This shaft carries one drive wheel of a tow cart and turns it from a hollow-shaft gearbox; 60 are made a year. Distances run inward from the face that the wheel seats on. Two ball bearings of 25 mm bore lie at 16 to 31 mm and 50 to 65 mm, and their housing ends at 14 mm. The gearbox's hollow shaft, 25 mm bore with a keyway for an 8 x 7 mm key, runs from 73 to 148 mm and must come off for service. A loose collar and shim fill the 8 mm between it and the inner bearing, and a spacer fills the 19 mm between the bearings' inner rings. The wheel has a 35 mm centring bore through a 10 mm web and five M8 screws on a 70 mm circle. Its load acts 15 mm outside the seating face, 500 N in running and 3,000 N at worst, with 27 N m of torque and 48 N m at peak.

Bending sets the strength. At the middle of the outer bearing the worst moment is 3,000 N x 38.5 mm = 115 N m, which gives 75 MPa in a 25 mm shaft; C45 carries that easily. The axle is turned in one piece with its flange, then keyed, tapped and ground. Grinding between centres needs a 60° seat at each end: in a 90° cone the grinder's centre would bear only on its tip, and in a plain M8 hole on the thread's edge. So the outer end has a 60° centre 8 mm wide with a 4 mm pilot hole, and the M8 hole has a 60° countersink 12 mm wide, which takes the first 3.5 mm of its 20 mm of thread.

- **Flange:** 90 x 12 mm, tapped for the five M8 screws, with a 34.97 mm spigot that centres the wheel. Its back is 2 mm clear of the housing.
- **Shoulder:** 32 mm diameter, ending at 16 mm, where the outer bearing's inner ring seats. A 2 mm radius joins it to the flange. The corner at the bearing seat has a 0.6 mm radius, which clears the bearing's 1 mm corner; a sharp one can't be ground and would notch the shaft where it bends hard.
- **Two fits:** 25.01 mm under the bearings for a light press, and 24.98 mm beyond them so the gearbox slides off.
- **Drive:** a keyway 50 mm long and 4 mm deep.
- **Inner end:** it stops at 146 mm, 2 mm inside the hollow shaft, and is tapped M8, so a screw and washer can pull the two together.

The part in build123d (millimetres):

```python
"""Axle, about Z. z counts outward from the cart's middle: the wheel's seating face is at z = 290, and the brief's distances run from there toward smaller z."""

import math
from build123d import *

WHEEL_IN = 270
WEB_Z = 20
WEB_T = 10
SPIGOT_D, WHEEL_PCD, WHEEL_SCREWS, WHEEL_CLOCK = 35, 70, 5, 47
FIT = 0.03  # play of pilots and spigots, taken off the shaft
LEAD_IN = 0.8
BEARING_BORE = 25
BEARING_W = 15
BEARING_AT = (225, 259)
SPACER_D = 32
AXLE_IN, AXLE_FLANGE_D, AXLE_FLANGE_T, CENTRE_HOLE = 144, 90, 12, 8  # behind the wheel
SEAT_D, STUB_D = BEARING_BORE + 0.01, BEARING_BORE - 0.02  # k6 under the bearings, g6 in the gearbox
WEB_IN = WHEEL_IN + WEB_Z
AXLE_SHOULDER, AXLE_STEP, AXLE_END = BEARING_AT[1] + BEARING_W, BEARING_AT[0] - 2, WEB_IN + WEB_T + 2
KEY_W, KEY_H, KEY_L, KEY_DEPTH, KEY_AT = 8, 7, 50, 4, 180  # DIN 6885
END_THREAD, END_DRILL = 20, 25
SEAT_R = 0.6  # clears the bearing's 1 mm corner
PILOT_D, PILOT_DEPTH, END_CENTRE = 4, 8, 12  # the axle is ground between 60° centres, the inner one in the mouth of the M8 hole


def rounded(points):
    """A closed outline through (x, y) or (x, y, corner radius)."""
    with BuildSketch() as outline:
        Polygon(*[p[:2] for p in points], align=None)
        for x, y, *radius in points:
            if radius and radius[0]:
                fillet(outline.vertices().sort_by_distance((x, y, 0))[0], radius[0])
    return outline.sketch


def turned(points):
    """The half section of a round piece about Z, through (radius, z) or (radius, z, corner radius)."""
    return Plane.XZ * rounded(points)


def circle_of(pcd, count, start=0):
    return [(pcd / 2 * math.cos(a), pcd / 2 * math.sin(a)) for a in (math.radians(start + 360 * k / count) for k in range(count))]


def drill_point(d):
    return d / 2 / math.tan(math.radians(59))


def centre_depth(d):
    """How far a 60° cone narrows to a point from a mouth d wide."""
    return d / 2 / math.tan(math.radians(30))


def tapped(d, pitch, thread, depth):
    """A blind tapped hole going down from z = 0: the thread, the tap drill under it and the drill's point."""
    core = d - pitch
    with BuildPart() as hole:
        revolve(turned([(0, 0), (d / 2, 0), (d / 2, -thread), (core / 2, -thread), (core / 2, -depth), (0, -depth - drill_point(core))]), Axis.Z)
    return hole.part


WHEEL_HOLES = circle_of(WHEEL_PCD, WHEEL_SCREWS, WHEEL_CLOCK)

c, back, spigot = LEAD_IN, WEB_IN - AXLE_FLANGE_T, (SPIGOT_D - FIT) / 2
with BuildPart() as axle:
    revolve(turned([
        (0, AXLE_IN + centre_depth(END_CENTRE)), (END_CENTRE / 2, AXLE_IN), (STUB_D / 2 - c, AXLE_IN), (STUB_D / 2, AXLE_IN + c), (STUB_D / 2, AXLE_STEP - 1), (SEAT_D / 2, AXLE_STEP),
        (SEAT_D / 2, AXLE_SHOULDER, SEAT_R), (SPACER_D / 2, AXLE_SHOULDER), (SPACER_D / 2, back, 2), (AXLE_FLANGE_D / 2 - c, back),
        (AXLE_FLANGE_D / 2, back + c), (AXLE_FLANGE_D / 2, WEB_IN), (spigot, WEB_IN), (spigot, AXLE_END - c), (spigot - c, AXLE_END),
        (CENTRE_HOLE / 2, AXLE_END), (PILOT_D / 2, AXLE_END - centre_depth(CENTRE_HOLE - PILOT_D)),
        (PILOT_D / 2, AXLE_END - PILOT_DEPTH), (0, AXLE_END - PILOT_DEPTH - drill_point(PILOT_D))]), Axis.Z)
    with Locations(*[(x, y, WEB_IN) for x, y in WHEEL_HOLES]):
        Hole(8 / 2, AXLE_FLANGE_T)  # M8
    with Locations(Location((0, 0, AXLE_IN), (180, 0, 0))):
        add(tapped(8, 1.25, END_THREAD, END_DRILL), mode=Mode.SUBTRACT)
    with BuildSketch(Plane((0, BEARING_BORE / 2 - KEY_DEPTH, KEY_AT), (0, 0, 1), (0, 1, 0))):
        SlotOverall(KEY_L, KEY_W)
    extrude(amount=KEY_H, mode=Mode.SUBTRACT)

result = axle.part
```
